Please close the round service opening on the side of a robot's wrist; 40 pieces a year.

The opening is Ø68 and ends in a flat seat, which is the datum. The surrounding surface lies 4.8 mm above that seat at the opening's edge, and rounds off outward from there. Below it is a Ø54 pocket with leads and screw heads, and the thickest lead arches up to about 1 mm past the seat. Three M2.5 threads, 5 mm deep, lie in the seat on Ø60, 120° apart.

The piece carries no load but gets knocked against tables. Nothing may stand out for objects to catch on. It comes off whenever the wrist is serviced.

A round lid is quickest to turn, from both sides, and then drill. Aluminium 6061-T6 takes knocks and the black paint of the arm.

The rim is Ø67.6, which leaves 0.2 mm all round for paint and for lifting the lid out. It is 5 mm thick, so its flat middle lies 0.2 mm above the opening's edge. The outer 5 mm of that top fall away by 1 mm, so the lid's own edge lies 0.8 mm below the opening's and does not catch.

Underneath, a Ø52 recess 2 mm deep gives the arched lead its room and still leaves 3 mm of metal in the middle. The counterbores for the screws lie in the slope. If they were 3 mm deep from the flat top, the heads, 2.5 mm high, would stand about 0.2 mm out of it on their outer side. So they are 3.5 mm deep, which sinks the heads about 0.3 mm there and leaves 1.5 mm under them.

A plain lid would have nothing to lift it by once its screws are out, and no tool goes into a gap of 0.2 mm. So this one has an M3 thread right through, on Ø60 midway between two screw holes: a screw 12 mm long, turned into it, presses on the seat and lifts that side of the lid by 7 mm, clear of the opening. Otherwise the seat closes the hole from below.

The model, in OpenSCAD:

```openscad
// Wrist cover, outer face up; the seat that it lies on is at z = 81.

$fn = 96;

CLEARANCE = 2.9;    // M2.5
COUNTERBORE = 5;    // M2.5
POST_ANGLES = [0, 120, 240];
HEAD_OUTER = 86;
WRIST_COVER = 68;
WRIST_COVER_Y = 81;
WRIST_COVER_CIRCLE = 60;
WRIST_POCKET = 54;

rim = WRIST_COVER - 0.4;
chamfer = 0.3;
eps = 0.01;


// Children on a bolt circle about z.
module ring(diameter, angles, z) {
    for (a = angles)
        rotate([0, 0, a])
            translate([diameter / 2, 0, z])
                children();
}

// Hole whose mouth lies at the origin and faces up.
module drill(diameter, depth) {
    translate([0, 0, -depth])
        cylinder(d = diameter, h = depth + eps);
}

module counterbore(seat, depth) {
    drill(CLEARANCE, depth);
    drill(COUNTERBORE, seat);
}

// Half section of the turned piece.
module wrist_cover_outline() {
    polygon([
        [0, WRIST_COVER_Y + 2],
        [WRIST_POCKET / 2 - 1, WRIST_COVER_Y + 2],
        [WRIST_POCKET / 2 - 1, WRIST_COVER_Y],
        [rim / 2 - chamfer, WRIST_COVER_Y],
        [rim / 2, WRIST_COVER_Y + chamfer],
        [rim / 2, HEAD_OUTER - 1],
        [rim / 2 - 5, HEAD_OUTER],
        [0, HEAD_OUTER]
    ]);
}


difference() {
    rotate_extrude($fn = 192)
        wrist_cover_outline();

    ring(WRIST_COVER_CIRCLE, POST_ANGLES, HEAD_OUTER)
        counterbore(HEAD_OUTER - WRIST_COVER_Y - 1.5, HEAD_OUTER - WRIST_COVER_Y + eps);

    // M3 thread for lifting the lid, drawn at its outside diameter
    ring(WRIST_COVER_CIRCLE, [60], HEAD_OUTER)
        drill(3, HEAD_OUTER - WRIST_COVER_Y + eps);
}
```
